The right-hand ear of a swinging gripper head carries the head on the arm's 12 mm wrist pin. Taking that pin's axis as datum, the head's 6 mm thick top plate has its upper face 53 mm lower, with two slots of 20.25 x 6.25 mm centred 25 mm ahead and behind; an 8 mm stop pin crosses 21.5 mm below the axis. The left-hand ear, its partner, has only an 8 mm hole on the wrist pin's axis, and the pin's shoulder is clamped against it. This ear takes half of 11 kg, with shocks of three times that, and must stay parallel to its partner so that the head swings freely. One per robot makes 20 a year, for use in ammonia and under a hose.

Strength is no issue: 162 N on the 297 mm² beside the pin's hole is under 1 MPa. Position is what counts, since a leaning ear makes the pin bind.

Two tabs, 20 mm long and 6 deep, drop into the plate's slots with 0.25 mm of play and set the ear's place before it is welded. The foot is 102 mm wide for a long weld. From there the ear tapers to 44 mm at the top, 23 above the axis, with 14 mm corner radii.

It is laser-cut from 6 mm 6061-T6. Welding pulls plates out of line, so the holes are reamed afterwards, in line through both ears: for the wrist pin 12 mm in this ear but 8 in its partner, which must stop the pin's shoulder, and for the stop pin 8 mm in both. Between this ear's two holes 11.5 mm of metal remains.

The part in build123d (millimetres):

```python
"""Wrist lug."""

import math
from build123d import *

PLATE = 6
PIVOT_D = 12
PIN_D = 8
STOP_R = 21.5
HEAD_TOP = -53
LUG_FOOT, LUG_TAB, LUG_TABS = 51, 20, (-25, 25)  # tabs in the head's top set the fork's width for welding


def mirrored(half):
    """An outline that is symmetric about its second axis, from its right half."""
    return half + [(-a, *rest) for a, *rest in reversed(half)]


def outline(corners, place=lambda a, b: Vector(a, b, 0)):
    """A face inside straight lines with rounded corners."""
    points, runs = [place(*c[:2]) for c in corners], []
    for k, (p, c) in enumerate(zip(points, corners)):
        back, on = (points[k - 1] - p).normalized(), (points[(k + 1) % len(points)] - p).normalized()
        r, half = c[2] if len(c) > 2 else 0, math.acos(max(-1, back.dot(on))) / 2
        cut = r / math.tan(half)
        runs.append((p + back * cut, p + (back + on).normalized() * (r / math.sin(half) - r), p + on * cut) if r else (p,))
    edges = []
    for run, following in zip(runs, runs[1:] + runs[:1]):
        if len(run) > 1:
            edges.append(Edge.make_three_point_arc(*run))
        if (following[0] - run[-1]).length > 1e-6:
            edges.append(Edge.make_line(run[-1], following[0]))
    return Face(Wire(edges))


def circles(centres, d):
    with Locations(*centres):
        Circle(d / 2, mode=Mode.SUBTRACT)


bore = PIVOT_D

with BuildPart() as part:
    with BuildSketch():
        add(outline(mirrored([(LUG_FOOT, HEAD_TOP), (22, 23, 14)])))
        with Locations(*[(x, HEAD_TOP - PLATE / 2) for x in LUG_TABS]):
            Rectangle(LUG_TAB, PLATE)
        circles([(0, 0)], bore)
        circles([(0, -STOP_R)], PIN_D)
    extrude(amount=PLATE)

result = part.part
```
